Pressing forces on an indexing table pass through this part, which carries the cup of a 150 × 210 × 38 mm taper roller bearing, centres it in a housing's Ø260 H7 bore and hands up to 28 kN downward to a spacer ring, Ø264 to Ø329, on the housing's top. Four M10 threads in the housing, evenly spaced on Ø300 from 45° beside the cam's direction, hold it down. With heights from the spacer's upper face, the cup's back lies at −38 mm and the cage needs 7 mm below that; the shaft turns inside at Ø150, the table's skirt at Ø190 from 9 to 20 mm, the Ø275 table's underside is at 23 mm, and an Ø136 cam turns beneath, its axis at −119 mm and 140 mm from the bearing's. The bearing runs in grease, renewed from the rear while the table turns and relieved at 0.1 bar, which must stay out of the oil below, while chips and coolant fall from above; 150 are needed a year.

A solid disc of Ø330 × 80 would weigh 49 kg in iron, about four times the finished cover, so I sand-cast it in GJL-300 round a core. Spigot, cup seat and seal bores are finished in one chucking, which keeps the bearing true to the housing.

The cup stands on a shoulder bored Ø196. Less its rounded corner and the grease slot, about 3,300 mm² bears: 28,000 / 3,300 = 8.5 MPa.

Grease must pass through the whole bearing. It enters at the rim, goes down an Ø5 drilling behind the cup, through a slot beneath it, up between the rollers and out by an Ø7 hole above. The neck's 13 mm wall leaves 3.5 mm between drilling and cup.

An Ø180 bore 7 mm below the cup takes the seal between grease and oil; an Ø220 bore above takes the seal against coolant. An O-ring groove seals the spigot. The top is 21 mm high, 2 mm under the table, and the neck's lower edge is chamfered 3 mm over the cam.

The model, in CadQuery:

```python
"""Bearing cover: z = 0 is the spacer's upper face, and the rear lies toward +y.

TOP_Z, COVER_Z, UPPER_CUP_Z, GREASE_SLOT_Z and GREASE_SEAL_Z are heights over the housing's underside.
"""

import math
import cadquery as cq

SLIP = 0.03  # off a spigot or key that is pushed home by hand
TIGHT = {20: 0.035, 30: 0.012, 40: 0.02, 52: 0.035, 100: 0.012, 150: 0.04, 140: 0.035, 210: 0.045}  # interference by diameter; only 210 serves here, N7 round the cup
LEAD, EDGE = 1, 0.5  # lead-in chamfer, broken edge
CLEAR = {4: 4.5, 5: 5.5, 6: 6.6, 8: 9, 10: 11, 12: 13.5}
TAPPED = {"ring": (14, 21), "lifting": (14, 28), "pad": (14, 21), "side": (12, 21), "bearing cover": (10, 20), "post flange": (8, 17), "plate": (6, 10), "eccentric": (8, 13.5),
          "table": (12, 23), "cap": (6, 10), "post": (5, 10), "sensor": (5, 10), "lock": (5, 10), "grease": (6, 8), "shaft": (6, 16), "puller": (10, 15)}  # blind threads: size, and depth
TOP_Z = 225
BLEND = 5
UPPER_BEARING = (150, 210, 38, 38, 30)  # 32930 in class P5: bore, outside, width, cone width, cup width
UPPER_CUP_Z = 191
TABLE_SEAL = (190, 220, 12)
GREASE_SEAL = (150, 180, 12)  # form A, with its one lip toward the grease and its back on a shoulder
COVER_RING = (255, 3)
RING_GROOVE_W = 4
COVER_RING_Z = -12
SHIM_T = 4
COVER_Z = TOP_Z + SHIM_T
COVER_D, COVER_T, COVER_H, COVER_RIM_D, COVER_PCD = 330, 16, 21, 272, 300
COVER_PAD, COVER_SLOPE = (52, 26), 25  # the screw pads' width at the rim and at the edge
COVER_SPIGOT_D, COVER_SPIGOT_L, COVER_NECK_D, COVER_NECK_L, CUP_SHOULDER = 260, 24, 236, 55, 7
NECK_CHAMFER = 3  # on the cover, over the cam
SEAL_BOSS_D, SEAL_BOSS_L = 200, 59  # under the neck and clear of the cam, for the grease seal's shoulder
GREASE_AT, OUTLET_AT, GREASE_SLOPE = 110, 70, 5  # round the cover's rim, and downward
GREASE_WAY, OUTLET_WAY, OUTLET_THREAD = (5, 55), (7, 63), (8, 1, 8)  # the drillings' diameter and depth; the valve's thread, pitch and depth
RISER_R, RISER_L = 111, 58  # the drilling behind the cup, from the neck's end, where it is plugged
GREASE_SLOT, GREASE_SLOT_Z = (32, 4, 98), UPPER_CUP_Z - 3  # from there under the cup: its cutter's diameter and width, the radius of its middle, and its floor
CAGE_ROOM = 7  # the 32930's cage stands out behind its cup, and wants so much room there
GREASE_SEAL_Z, GREASE_SHOULDER = UPPER_CUP_Z - CAGE_ROOM, 5


def polar(radius, angle):
    return radius * math.cos(math.radians(angle)), radius * math.sin(math.radians(angle))


def cup_seat(bearing):
    return (bearing[1] - TIGHT[bearing[1]]) / 2


def groove_d(ring):
    """The floor of an O-ring's groove, which stretches it a little."""
    return ring[0] + 0.2


def ring_groove(ring, z):
    """The groove for an O-ring in a spigot, with its middle at z."""
    return (
        cq.Workplane("XY", origin=(0, 0, z - RING_GROOVE_W / 2))
        .circle(ring[0] / 2 + ring[1])
        .circle(groove_d(ring) / 2)
        .extrude(RING_GROOVE_W)
    )


def rims(*circles):
    """Picks the round edges of a turned piece, each named by its diameter and height."""
    return lambda e: e.geomType() == "CIRCLE" and any(abs(2 * e.radius() - d) < 0.2 and abs(e.Center().z - z) < 0.01 for d, z in circles)


def cover_crown(top):
    """The cast top of the bearing cover's flange, untrimmed: a rim that runs out into four screw pads."""
    root, tip = COVER_RIM_D / 2 - BLEND, COVER_D / 2 + 2 * BLEND
    pad = [(root, -COVER_PAD[0] / 2), (tip, -COVER_PAD[1] / 2), (tip, COVER_PAD[1] / 2), (root, COVER_PAD[0] / 2), (root, -COVER_PAD[0] / 2)]
    plan = cq.Sketch().circle(COVER_RIM_D / 2 + 2)
    for angle in (0, 90, 180, 270):
        plan = plan.polygon(pad, angle)
    plan = plan.clean().vertices().fillet(2 * BLEND).reset()

    raised = cq.Workplane("XY", origin=(0, 0, COVER_T)).placeSketch(plan).extrude(top - COVER_T, taper=COVER_SLOPE)
    crown = cq.Workplane("XY").circle(tip + 2 * BLEND).extrude(COVER_T).union(raised)
    flange = crown.faces("|Z").faces(">Z[1]").val()
    crown = crown.newObject(flange.innerWires()[0].Edges()).fillet(BLEND)
    return crown.rotate((0, 0, 0), (0, 0, 1), 45)


def cover_rim(edge):
    """Picks the upper edge of the turned rim, which runs over the four pads."""
    return all(abs(math.hypot(v.X, v.Y) - COVER_D / 2) < 0.01 and v.Z > COVER_T - EDGE for v in edge.Vertices())


def drilling(port, way, thread_d, thread_l, point=0):
    """The cutter for a drilling down from a port, with its thread at the mouth and the drill's point at the end."""
    r, depth = way[0] / 2, way[1]
    cutter = (
        cq.Workplane("XZ")
        .polyline([(0, -depth - point), (r, -depth), (r, -thread_l), (thread_d / 2, -thread_l), (thread_d / 2, LEAD), (0, LEAD)])
        .close()
        .revolve(360, (0, 0, 0), (0, 1, 0))
    )
    return cutter.val().moved(port)


GREASE_PORT, OUTLET_PORT = (
    cq.Location((0, 0, 0), (0, 0, 1), angle) * cq.Location((COVER_D / 2, 0, COVER_T / 2)) * cq.Location((0, 0, 0), (0, 1, 0), 90 - GREASE_SLOPE)
    for angle in (GREASE_AT, OUTLET_AT)
)
RISER_PORT = cq.Location((*polar(RISER_R, GREASE_AT), -COVER_NECK_L), (1, 0, 0), 180)

spigot_r, cup_r, seal_r = (COVER_SPIGOT_D - SLIP) / 2, cup_seat(UPPER_BEARING), TABLE_SEAL[1] / 2
cup_z, seal_z = UPPER_CUP_Z - COVER_Z, COVER_H - TABLE_SEAL[2] - LEAD
grease_r, grease_z = GREASE_SEAL[1] / 2, GREASE_SEAL_Z - COVER_Z
lip_r, lip_z = grease_r - GREASE_SHOULDER, grease_z - GREASE_SEAL[2]

section = [
    (COVER_D / 2, 0), (COVER_D / 2, COVER_H), (seal_r, COVER_H), (seal_r, seal_z), (cup_r, seal_z), (cup_r, cup_z), (cup_r - CUP_SHOULDER, cup_z),
    (cup_r - CUP_SHOULDER, grease_z), (grease_r, grease_z), (grease_r, lip_z), (lip_r, lip_z), (lip_r, -SEAL_BOSS_L), (SEAL_BOSS_D / 2, -SEAL_BOSS_L),
    (SEAL_BOSS_D / 2, -COVER_NECK_L), (COVER_NECK_D / 2, -COVER_NECK_L), (COVER_NECK_D / 2, -COVER_SPIGOT_L), (spigot_r, -COVER_SPIGOT_L), (spigot_r, 0),
]
cover = cq.Workplane("XZ").polyline(section).close().revolve(360, (0, 0, 0), (0, 1, 0))
cover = cover.edges().filter(rims((COVER_NECK_D, -COVER_SPIGOT_L))).fillet(BLEND - 1)
cover = cover.edges().filter(rims((2 * spigot_r, -COVER_SPIGOT_L), (2 * seal_r, COVER_H), (2 * cup_r, seal_z), (2 * grease_r, grease_z))).chamfer(LEAD)
cover = cover.edges().filter(rims((COVER_NECK_D, -COVER_NECK_L))).chamfer(NECK_CHAMFER)
cover = cover.edges().filter(rims((COVER_D, 0), (SEAL_BOSS_D, -SEAL_BOSS_L), (2 * lip_r, -SEAL_BOSS_L))).chamfer(EDGE)

cover = cover.cut(cq.Workplane("XY").circle(COVER_D / 2 + 1).extrude(COVER_H).cut(cover_crown(COVER_H + 1)))
cover = cover.edges().filter(cover_rim).chamfer(EDGE)
cover = cover.cut(ring_groove(COVER_RING, COVER_RING_Z))

top = cq.Workplane("XY", origin=(0, 0, COVER_H))
cover = cover.copyWorkplane(top).polarArray(COVER_PCD / 2, 45, 360, 4).hole(CLEAR[10])
cover = cover.copyWorkplane(top).polarArray(COVER_PCD / 2, 90, 360, 2).hole(10)  # M10 for jacking screws

# the grease's way in
for port, depth in ((GREASE_PORT, GREASE_WAY[1]), (RISER_PORT, RISER_L)):
    cover = cover.cut(drilling(port, (GREASE_WAY[0], depth), *TAPPED["grease"], point=0.3 * GREASE_WAY[0]))
cover = cover.cut(
    cq.Workplane("XY", origin=(*polar(GREASE_SLOT[2], GREASE_AT), GREASE_SLOT_Z - COVER_Z))
    .circle(GREASE_SLOT[0] / 2)
    .extrude(GREASE_SLOT[1])
)
# and its way out
cover = cover.cut(drilling(OUTLET_PORT, OUTLET_WAY, OUTLET_THREAD[0], OUTLET_THREAD[2]))

result = cover
```
